Four of these keep a towed underwater camera pointing along its path at 1 to 4 knots, each with at least 140 cm² of side area; that makes 240 a year. Each stands on a PVC hull of 168.3 mm diameter, which must not be pierced, on two 4 mm dowels that project 5 mm and lie 130 mm apart along the hull. From the front dowel there is room for 150 mm forward, 175 mm aft, 24 mm to each side and 120 mm out from the hull. People will grab it: allow 200 N sideways, 94 mm out from the hull, besides seawater, weed and knocks on deck.

With no bolts allowed, the joint to the hull decides the shape. A bare 10 mm blade on edge would put 200 × 94/(200 × 10²/6) = 5.6 MPa into its cement. A foot 45 mm wide and 224 mm long, hollowed to the hull, cuts that to about 0.25 MPa.

Blade and foot are milled in one piece from thick PVC sheet, which bonds to the hull with solvent cement. A 25 mm radius sweeps one into the other, and the foot runs out to a rim that can be welded, 1 mm thick at the front and sides and 3.5 mm at the rear. Above the radius the 10 mm blade sees about 5 MPa.

The blade is 200 mm long at the root, 102 mm at the tip and 104 mm high, or about 157 cm². Its leading edge slopes back 98 mm, so weed can slide off, and its edges are rounded to 3 mm. Two blind holes, 6 mm deep, fit the dowels.

CAD program (CadQuery, mm):

```python
"""Fin."""

import cadquery as cq

HULL_D, HULL_WALL = 168.3, 11  # the least wall: pipe comes up to 12.3 thick and a little oval; the fin stands on its unturned outside
HULL_R = HULL_D / 2
HULL_FRONT, HULL_REAR = 27, 472
HULL_L = HULL_REAR - HULL_FRONT
FIN_ROOT = 200
FIN_TIP = 102
FIN_SPAN = 104
FIN_T = 10
FIN_EDGE, FIN_NOSE_R, FIN_HEEL_R = 3, 25, 6
FIN_BLEND, FIN_TOE = 25, 1  # the root sweeps into the hull all round with this radius; FIN_TOE: the land at its rim, which the dressed weld runs out; at the rear the foot ends short of it, 3.5 thick
FIN_FOOT_W, FIN_FOOT_AHEAD, FIN_FOOT_BEHIND = 45, 10, 14  # the foot that this makes: across, ahead of the root, and behind it
FIN_FOOT_NOSE, FIN_FOOT_NOSE_W, FIN_FOOT_NOSE_R, FIN_FOOT_CHEEK_R = 22, 19, 14, 30  # its nose tapers over this length, to this width
FIN_DOWELS = (40, 170)  # from the root's front
DOWEL_D = 4
DOWEL_L = 10


def fin_foot_outline():
    """x runs across the fin, and y aft from the root's front."""
    half = [(FIN_FOOT_NOSE_W / 2, -FIN_FOOT_AHEAD), (FIN_FOOT_W / 2, FIN_FOOT_NOSE - FIN_FOOT_AHEAD), (FIN_FOOT_W / 2, FIN_ROOT + FIN_FOOT_BEHIND)]
    foot = cq.Sketch().polygon([*half, *[(-x, y) for x, y in reversed(half)], half[0]])
    for (x, y), radius in zip(half, (FIN_FOOT_NOSE_R, FIN_FOOT_CHEEK_R, FIN_FOOT_BEHIND)):
        corners = cq.selectors.BoxSelector((-x - 1, y - 1, -1), (x + 1, y + 1, 1))
        foot = foot.reset().vertices(corners).fillet(radius)
    return foot.reset()


FOOT_PLANE = cq.Plane((-HULL_WALL, 0, 0), (0, 0, -1), (1, 0, 0))  # of a piece that stands on the hull, with x outward and y aft
UNDER_FOOT = cq.Plane((-HULL_R, 0, 0), (-1, 0, 0), (0, 1, 0))  # the hull's axis, seen from such a piece
FIN_SWEEP = (FIN_ROOT - FIN_TIP) / FIN_SPAN  # of the leading edge


def hull(radius):
    return cq.Workplane(UNDER_FOOT).circle(radius).extrude(HULL_L, both=True)


def seat_on_hull(piece, foot, dowels):
    """Trims the piece in hand to its foot, hollows that to the hull and drills it for its dowels."""
    column = cq.Workplane(FOOT_PLANE).placeSketch(foot).extrude(2 * HULL_R)
    holes = (
        cq.Workplane("YZ", origin=(DOWEL_L / 2 + 1, 0, 0))
        .pushPoints([(y, 0) for y in dowels])
        .circle(DOWEL_D / 2)
        .extrude(-DOWEL_L)
    )
    return piece.intersect(column).cut(hull(HULL_R)).cut(holes)


# the fin and the hull, swollen by the blend's radius; x runs outward from the hull and y aft from the root's front
swollen = (
    cq.Workplane("XY")
    .polyline([(-FIN_T, -FIN_T * FIN_SWEEP), (FIN_SPAN, FIN_ROOT - FIN_TIP), (FIN_SPAN, FIN_ROOT), (-FIN_T, FIN_ROOT)])
    .close()
    .offset2D(FIN_BLEND, "intersection")
    .extrude(FIN_T / 2 + FIN_BLEND, both=True)
)
swollen = swollen.edges("|Z").edges(">X").edges("<Y").fillet(FIN_NOSE_R + FIN_BLEND)
swollen = swollen.edges("|Z").edges(">X").edges(">Y").fillet(FIN_HEEL_R + FIN_BLEND)
swollen = swollen.faces("|Z").edges("not <X").fillet(FIN_EDGE + FIN_BLEND)
swollen = swollen.union(hull(HULL_R + FIN_TOE + FIN_BLEND))

# shrunk back, which leaves the blend in the root
skins = swollen.solids().shell(-FIN_BLEND).shells().vals()
inner = min(skins, key=lambda skin: skin.Area())
fin = cq.Workplane(obj=cq.Solid.makeSolid(inner))

result = seat_on_hull(fin, fin_foot_outline(), FIN_DOWELS)
```
